The load tray's base for a farm cart that carries 227 kg of grapes in loose lugs. 100 a year; keep it light.

Datum: the middle of the underside, x along the cart.
- Chassis: four M8 bolts at x = ±320, y = ±157, up to 1.5 mm out of place after welding.
- Load: rests on eight 20 mm square aluminium tubes, 906 mm long, laid across at a pitch of 139 mm. An edge must stand at least 10 mm above them.
- Ends: bumpers and brackets need M5 screws 18 mm up, at y = ±35, ±105, ±315 and ±420, and at 199 and 269 on the left as seen facing that end outward.
- Below: camera frames on M5 at x = ±515 and ±580, y = ±112; a screen's foot on M5 at x = 515, y = ±35; cable combs on 4.2 mm screws at x = ±460, y = ±118.
- Room: 1,300 x 1,050 mm.

Weight decides the material: in 3 mm 5052 aluminium the pan weighs about 7 kg, in steel it would be near 20. It is one laser-cut sheet with four folded edges, 1,250 x 920 x 39 mm, with its corners welded shut.

The edges do the carrying. Beyond the bolts 305 mm of tray overhang, and an even load bends them with 1.78 N/mm x 305²/2 = 83 N·m. Two edges of 39 x 3 mm would bear 54 MPa alone, against a yield of 193. They also stand 16 mm above the tubes and keep the lugs in.

The tubes carry the lugs, so the deck between them can go. A window along each side, 1,120 mm long, saves 3.5 kg in all and lets leaves fall through. A middle band remains for bolts, camera frames and combs.

The bolt holes are 12 mm, which takes up the chassis's welding errors under thick washers.

CAD program (CadQuery, mm):

```python
"""Tray pan."""

import cadquery as cq
import math

TRAY_Z = 531
TRAY_BOLT, TRAY_BOLT_HOLE = (320, 157), 12  # the wide hole takes up the weldment's scatter
TRAY_X, TRAY_Y, TRAY_H, TRAY_T, TRAY_R = 625, 460, 39, 3, 4
WINDOW_X, WINDOW_Y, DECK_Y, DECK_NECK_Y, DECK_TAPER, WINDOW_R = 560, 415, 250, 185, (265, 350), 25
DECK_HOLE, RIM_HOLE, SPARE_D = (-140, 165), (130, 556), 8  # one in the deck, and one in the rim at each end
COMB_X = 460
COMB_SCREW_Y = 118
RAIL_Z = 549
STATION_Y = 234
BRACKET_PITCH = 70
RAIL_SCREW_Y = (105, 315, 420)
RAIL_HOLES = [s * y for s in (-1, 1) for y in RAIL_SCREW_Y]
MIDDLE_HOLES, STATION_BRACKET_HOLES = ([y + s * BRACKET_PITCH / 2 for s in (-1, 1)] for y in (0, STATION_Y))
SCREEN_FOOT_SCREW = (515, BRACKET_PITCH / 2)
HANGER_SCREWS = ((515, 112), (580, 112))
CLEAR = {3: 3.4, 4: 4.5, 5: 5.5, 6: 6.6, 8: 9}  # ISO 273
X, Y, Z = cq.Vector(1, 0, 0), cq.Vector(0, 1, 0), cq.Vector(0, 0, 1)
SIDES = (-1, 1)


def block(x, y, z):
    """A box over three spans."""
    return (
        cq.Workplane("XY")
        .box(x[1] - x[0], y[1] - y[0], z[1] - z[0])
        .translate((sum(x) / 2, sum(y) / 2, sum(z) / 2))
    )


def fold(middle, first, second, half, t, r):
    """A square bend, half to either side of its middle; first and second point from there to its two flats."""
    c = math.sqrt(0.5)
    return (
        cq.Workplane(cq.Plane(middle, first, first.cross(second)))
        .moveTo(r, 0)
        .lineTo(r + t, 0)
        .threePointArc(((r + t) * c, (r + t) * c), (0, r + t))
        .lineTo(0, r)
        .threePointArc((r * c, r * c), (r, 0))
        .close()
        .extrude(half, both=True)
    )


def span(low, high):
    return min(low, high), max(low, high)


def grid(x, y):
    """Four points, x and y to either side."""
    return [(a * x, b * y) for a in SIDES for b in SIDES]


SCREEN_FOOT_HOLES = [(SCREEN_FOOT_SCREW[0], s * SCREEN_FOOT_SCREW[1]) for s in SIDES]


def make_tray_pan():  # the rim's corners are welded shut and dressed when the slats go in; the beads are left out
    """Origin: the middle of the underside."""
    t, b = TRAY_T, TRAY_T + TRAY_R
    x, y = TRAY_X - b, TRAY_Y - b
    half = [(DECK_TAPER[0], DECK_Y), (DECK_TAPER[1], DECK_NECK_Y), (WINDOW_X, DECK_NECK_Y), (WINDOW_X, WINDOW_Y)]  # of a window

    pan = (
        cq.Workplane("XY")
        .rect(2 * x, 2 * y)
        .extrude(t)
        .pushPoints(grid(x, y))
        .rect(2 * t, 2 * t)
        .cutBlind(t)
    )
    for s in SIDES:
        window = (
            cq.Workplane("XY")
            .polyline([(-u, s * v) for u, v in reversed(half)] + [(u, s * v) for u, v in half])
            .close()
            .extrude(t)
            .edges("|Z")
            .fillet(WINDOW_R)
        )
        pan = pan.cut(window)
    for points, d in (
        (grid(*TRAY_BOLT), TRAY_BOLT_HOLE),
        ([DECK_HOLE], SPARE_D),
        (grid(COMB_X, COMB_SCREW_Y), CLEAR[4]),
        ([*[p for at in HANGER_SCREWS for p in grid(*at)], *SCREEN_FOOT_HOLES], CLEAR[5]),
    ):
        pan = pan.cut(cq.Workplane("XY").pushPoints(points).circle(d / 2).extrude(t))

    for s in SIDES:
        rim_y = span(s * (TRAY_Y - t), s * TRAY_Y)
        rim_x = span(s * (TRAY_X - t), s * TRAY_X)
        end = TRAY_Y - t - 0.4
        pan = (
            pan.union(fold((0, s * y, b), Y * s, Z * -1, x - t, t, TRAY_R))
            .union(block((-TRAY_X, TRAY_X), rim_y, (b, TRAY_H)))
            .union(fold((s * x, 0, b), X * s, Z * -1, y - t, t, TRAY_R))
            .union(block(rim_x, (-end, end), (b, TRAY_H)))
        )
        screws = [(s * at, RAIL_Z - TRAY_Z) for at in (*RAIL_HOLES, *MIDDLE_HOLES, *STATION_BRACKET_HOLES)]
        spare = [(s * RIM_HOLE[0], RIM_HOLE[1] - TRAY_Z)]
        for points, d in ((screws, CLEAR[5]), (spare, SPARE_D)):
            pan = pan.cut(
                cq.Workplane("YZ", origin=(rim_x[0], 0, 0)).pushPoints(points).circle(d / 2).extrude(t)
            )
    return pan


result = make_tray_pan()
```
